Hydraulic cylinders raise the working head of an underwater crawler, and each end of a cylinder swings on one of these pins. From the outer face of the outer ear, the pin passes a 10 mm ear, a 26 mm gap and another 10 mm ear, all bored 20 mm. A 25 mm wide cylinder eye with a 20 mm bronze bush fills the gap; the bush has a grease groove at its middle. The pull reaches 13.4 kN. A fixed block outside the ear, its face 14.5 mm from the axis, is there to stop the pin from turning. A grease gun reaches only the outer end. The ears must not be drawn together. Silt and fresh water surround it, and 240 are used a year.

Hexagon bar gives the anti-rotation feature for nothing: a head 28 across flats has its flat 14 mm from the axis, 0.5 short of the block.

The shank is 19.9 mm for the 20 mm bores and 46.5 long, half a millimetre more than the 46 mm across the ears. A nut on the M16 end therefore clamps its washer against the pin's shoulder and leaves the ears free.

Grease enters an M8 × 1 thread in the head, follows a 7 mm drilling and leaves by a 3 mm cross hole, 23 mm in, at the bush's groove.

With the load spread over the eye, bending is 6.7 kN × 11.75 mm = 79 N m. The drilled section has 762 mm³, so it sees 103 MPa. The edge of the cross hole sees up to about three times that, some 310 MPa, if the hole lies in line with the pull; the hardened shank yields only far above this.

I turn it from 420 stainless, which resists the water and can be hardened. The shank is induction-hardened and ground, because grit in the bush would score soft steel.

The part in CadQuery (millimetres):

```python
"""Cylinder pin."""

import math
import cadquery as cq

GREASE_WAY_D = 3
PIN_D, PIN_PLAY, PIN_HEAD, PIN_HEAD_H, PIN_FLOAT, PIN_THREAD, PIN_THREAD_L = 20, 0.1, 28, 10, 0.5, 16, 26
PIN_NIPPLE, PIN_NIPPLE_L = (8, 1), 8  # the thread in the mouth of each pin's grease way
EAR_T = 10
CYLINDER_GAP = 26


def turned(points):
    """A round piece, from the (radius, height) corners of its half section."""
    return cq.Workplane("XZ").polyline(points).close().revolve(360, (0, 0), (0, 1))


def hexagon(flats):
    return cq.Workplane("XY").polygon(6, flats / math.cos(math.pi / 6))


RAM_GRIP = CYLINDER_GAP + 2 * EAR_T


def grease_way(grip, mouth):
    """The grease way: along the axis to the middle of the shank, and out through one side."""
    d, pitch = PIN_NIPPLE
    way = d - pitch
    bottom = -grip / 2 - GREASE_WAY_D
    bore = turned([
        (0, mouth),
        (d / 2, mouth),
        (d / 2, mouth - PIN_NIPPLE_L),
        (way / 2, mouth - PIN_NIPPLE_L),
        (way / 2, bottom),
        (0, bottom - 0.3 * way),  # the drill's point
    ])
    outlet = cq.Workplane("XZ", origin=(0, 0, -grip / 2)).circle(GREASE_WAY_D / 2).extrude(PIN_D / 2)
    return bore.union(outlet)


grip = RAM_GRIP
mouth = PIN_HEAD_H

r, end, t = (PIN_D - PIN_PLAY) / 2, -grip - PIN_FLOAT, PIN_THREAD / 2
tip = end - PIN_THREAD_L
shank = turned([(0, 0), (r, 0), (r, end + 0.4), (r - 0.4, end), (t, end), (t, tip + 1.5), (t - 1.5, tip), (0, tip)])
head = hexagon(PIN_HEAD).extrude(PIN_HEAD_H)

result = shank.union(head).cut(grease_way(grip, mouth))
```
